Three inductive switches ride on a sliding arm and must all be tripped by one target on the carriage below. Design that target.

Datum: the carriage's flat top, the arm's centreline and the carriage's middle along the travel. The switches pass with their sensing faces 84.5 mm to the right of the centreline, looking outward. Each face is 12 mm long and 14 mm high, centred 31.5 mm above the top, and senses metal up to 5 mm away. When the arm rests on its end buffers, a limit switch is exactly level with the carriage's middle; it should trip about 15 mm earlier.

Two M4 threads wait in the top at 72 mm from the centreline, 8 mm either side of the middle. Guide blocks fill the space up to 61.5 mm, and the top ends at 85 mm. A cable chain's bracket on the arm passes over the target's place, out to 97 mm from the centreline, with its underside 39 mm above the top. Quantity: 150 a year.

The switches look outward, so the target has to stand outside them and face back in. That makes an angle: a foot on the carriage and an upright beyond the sensing faces. Steel is a sure target for an inductive switch. I use 3 mm S355, laser-cut, bent once, tumbled and powder coated.

The upright's inner face is at 86.5 mm. This leaves a 2 mm gap, well inside the 5 mm range, with room for error in the arm's position. It rises to 38 mm and so covers nearly the whole height of the switch face. It may not be taller, as the chain's bracket passes only 1 mm above it.

Its width sets the timing. At 30 mm wide, its edge reaches a switch's middle 15 mm before the buffers touch, in both directions.

The foot starts at 64.5 mm, 3 mm clear of the guide blocks. Two 4.5 mm holes take the screws, whose low heads pass beneath the switches.

The part in build123d (millimetres):

```python
"""Y flag."""

from typing import NamedTuple
from build123d import *

UP = (0, 0, 1)
FRONT = (0, -1, 0)
BACK = (0, 1, 0)
LEFT = (-1, 0, 0)
RIGHT = (1, 0, 0)
CUT = Mode.SUBTRACT
ORIGIN = Location()
CLEARANCE = {3: 3.4, 4: 4.5, 5: 5.5, 6: 6.6, 8: 9}
BRACKET = 3
TABLE_Z = 870
COLUMN_Y = (600, 850)
AXIS_Y = sum(COLUMN_Y) / 2


class Guide(NamedTuple):
    """A profile rail and its block: size 20 to ISO 12090, size 15 of the low series."""
    size: float
    rail_h: float
    screw: int
    sink: float
    height: float
    gap: float
    width: float
    length: float
    steel: float
    holes: tuple
    hole_depth: float


GUIDE_20 = Guide(20, 17.5, 5, 8.5, 30, 4.6, 44, 77.5, 50.5, (36, 32), 6)
GUIDE_15 = Guide(15, 12.5, 4, 5.3, 24, 4.5, 34, 56.8, 39.8, (26, 26), 6)
SWITCH = (12, 14, 27)
HEAD_X = -195
BED_T = 13
BED_SHIM = (30, 35, 2)
BED_TOP = TABLE_Z + BED_SHIM[2] + BED_T
SADDLE = (170, 200, 50)
SADDLE_Z = BED_TOP + GUIDE_20.height
Y_BASE_H = 43
CARRIAGE_Z = SADDLE_Z + SADDLE[2] + Y_BASE_H
ARM_Z = CARRIAGE_Z + GUIDE_15.height
ARM_FOOT = 15
ARM_W = 115
Y_SWITCH_Z = ARM_Z + ARM_FOOT / 2
FLAG_W, FLAG_GAP = 30, 2  # its edge trips a limit switch half of its width before the buffers


def span(width, middle=0):
    return middle - width / 2, middle + width / 2


def grid(xs, ys, zs=(0,)):
    return [(x, y, z) for x in xs for y in ys for z in zs]


def facing(point, way=UP):
    """A place whose z looks along way; on an upright face its y is up."""
    return Location(Plane(point, x_dir={BACK: LEFT, RIGHT: BACK, LEFT: FRONT}.get(way, RIGHT), z_dir=way))


class Screws(NamedTuple):
    """Screws of one size. Each seat is where a head bears; all pieces of the joint take their holes from it."""
    kind: str
    d: int
    length: float
    seats: list
    grip: float = 0  # from the head to the tube, where they go into rivet nuts


def screws(kind, d, length, way, points, on=(ORIGIN,)):
    return Screws(kind, d, length, [place * facing(p, way) for place in on for p in points])


CARRIAGE_AT = Pos(HEAD_X, AXIS_Y, CARRIAGE_Z)
FLAG_SCREWS = screws("Button screw", 4, 10, UP, grid([72], span(16), [BRACKET]), [CARRIAGE_AT])


def rod(d, z, at=((0, 0),), mode=Mode.ADD):
    """A cylinder from z[0] to z[1] at each place."""
    with Locations(*at), Locations((0, 0, sum(z) / 2)):
        Cylinder(d / 2, abs(z[1] - z[0]), mode=mode)


def across(axis, reach):
    """The sketch plane from which an extrusion runs over reach along that axis."""
    return {"x": Plane.YZ.offset(min(reach)), "y": Plane.XZ.offset(-max(reach)), "z": Plane.XY.offset(min(reach))}[axis]


def prism(axis, corners, reach, mode=Mode.ADD):
    """An extruded polygon; a corner's third number is its radius."""
    with BuildSketch(across(axis, reach)) as outline:
        Polygon(*[c[:2] for c in corners], align=None)
        for u, v, radius in (c for c in corners if len(c) > 2):
            fillet(outline.vertices().sort_by_distance((u, v, 0))[0], radius)
    extrude(outline.sketch, max(reach) - min(reach), dir=across(axis, reach).z_dir, mode=mode)


def fold(axis, path, t, reach):
    """Bent sheet, one face of which follows path; the metal lies to the left (t > 0) or right. A point's third number is a rolled inside radius."""
    points = [Vector(*p[:2]) for p in path]
    ways = [(b - a).normalized() for a, b in zip(points, points[1:])]
    near, far = [], []
    for given, point, before, after in zip(path, points, [ways[0], *ways], [*ways, ways[-1]]):
        other = point + (before + after).rotate(Axis.Z, 90) * (t / (1 + before.dot(after)))
        inside = given[2] if len(given) > 2 else abs(t)
        turn = before.cross(after).Z * t
        radii = [(), ()] if abs(turn) < 1e-9 else [(inside + abs(t),), (inside,)][::1 if turn > 0 else -1]
        near.append((point.X, point.Y, *radii[0]))
        far.append((other.X, other.Y, *radii[1]))
    prism(axis, near + far[::-1], reach)


def seen_from(at, places):
    return [at.inverse() * place for place in places]


def clearance_holes(at, *patterns):
    for p in patterns:
        rod(CLEARANCE[p.d], (-p.length, 0), seen_from(at, p.seats), CUT)


outside = ARM_W / 2 + SWITCH[2] + FLAG_GAP + BRACKET
with BuildPart() as flag:
    fold("y", [(outside - 25, 0), (outside, 0), (outside, Y_SWITCH_Z + 6.5 - CARRIAGE_Z)], BRACKET, span(FLAG_W))
    clearance_holes(CARRIAGE_AT, FLAG_SCREWS)

result = flag.part
```
